A loose coupling carries torque from a gearmotor's shaft to a plastic pulley on an underwater robot. Positions are along the common axis, in mm from the robot's centre plane.

1. Shaft: stainless, 10 diameter, with two flats 7 apart from 138.5 to its end at 148.
2. Seal housing: its face is at 137.5 and must not be touched.
3. Pulley: acetal, with a hexagonal socket open at 147 and closed at 171, 19.6 across flats at the mouth and 19.2 at the bottom.
4. Torque: 2.5 N·m rated, 6 N·m at a stall, in both directions.
5. Shaft and pulley have separate bearings and are never quite in line.
6. It is pushed in from outside through a round bore of 26 before the pulley goes on.
7. Always in chlorinated or salt water. 80,000 a year.

At a stall the shaft's small flats press hard: 6 N·m on a lever of about 4.8 mm is 1,250 N over 3.6 × 7.7 mm, or 45 MPa on average and double that at the edges. Acetal would creep there, so steel has to meet the shaft and spread the load. On the hexagon's six flats the acetal would see only about 4 MPa if they bore along their whole 23.7 mm. But the socket narrows by 0.4 mm toward its bottom and the bar doesn't, so only the innermost few millimetres bear: over 5 mm that makes about 20 MPa at a stall, which acetal still stands, as it yields at some 65 MPa.

The socket matches standard bar, so I saw 19 mm hexagon in 316, drill it through and broach it for the flats, with 0.1 mm of play. No turning of the outside is needed. Across its corners the bar measures 22 mm and passes the 26 mm bore.

It runs from 138.5 to 170.7, which leaves 1 mm to the seal housing and 0.3 mm to the socket's bottom. With play at both fits it takes up misalignment. A countersink leads the shaft in. Beyond the shaft's end the hole opens to 13 mm, so the broach cuts only a short length.

The part in CadQuery (millimetres):

```python
"""Drive pin."""

import math
import cadquery as cq

COARSE_X1 = 171
DRIVE_HEX = 19
SHAFT_D = 10
SHAFT_FLATS = 7
PIN_X = (138.5, COARSE_X1 - 0.3)
PIN_BORE, PIN_BORE_X, PIN_SINK, PIN_PLAY = 13, 151.5, 10.6, 0.1


def make_drive_pin():
    """Hexagon bar that couples the gearmotor's two flats to the pulley; it is pushed in from outside."""
    (x0, x1), pilot = PIN_X, SHAFT_FLATS / 2
    base = cq.Workplane("XY", origin=(0, 0, x0))
    pin = base.polygon(6, 2 * DRIVE_HEX / math.sqrt(3)).extrude(x1 - x0)
    bore = (
        cq.Workplane("XZ")
        .polyline([
            (0, x0),
            (PIN_SINK / 2, x0),
            (pilot, x0 + PIN_SINK / 2 - pilot),
            (pilot, PIN_BORE_X - 1.8),
            (PIN_BORE / 2, PIN_BORE_X),
            (PIN_BORE / 2, x1),
            (0, x1),
        ])
        .close()
        .revolve(360, (0, 0, 0), (0, 1, 0))
    )
    shaft = (
        cq.Workplane("XY", origin=(0, 0, x0))
        .circle((SHAFT_D + PIN_PLAY) / 2)
        .extrude(x1 - x0)
        .intersect(
            cq.Workplane("XY", origin=(0, 0, x0))
            .rect(2 * SHAFT_D, SHAFT_FLATS + PIN_PLAY)
            .extrude(x1 - x0)
        )
    )
    return pin.cut(bore).cut(shaft)


result = make_drive_pin()
```
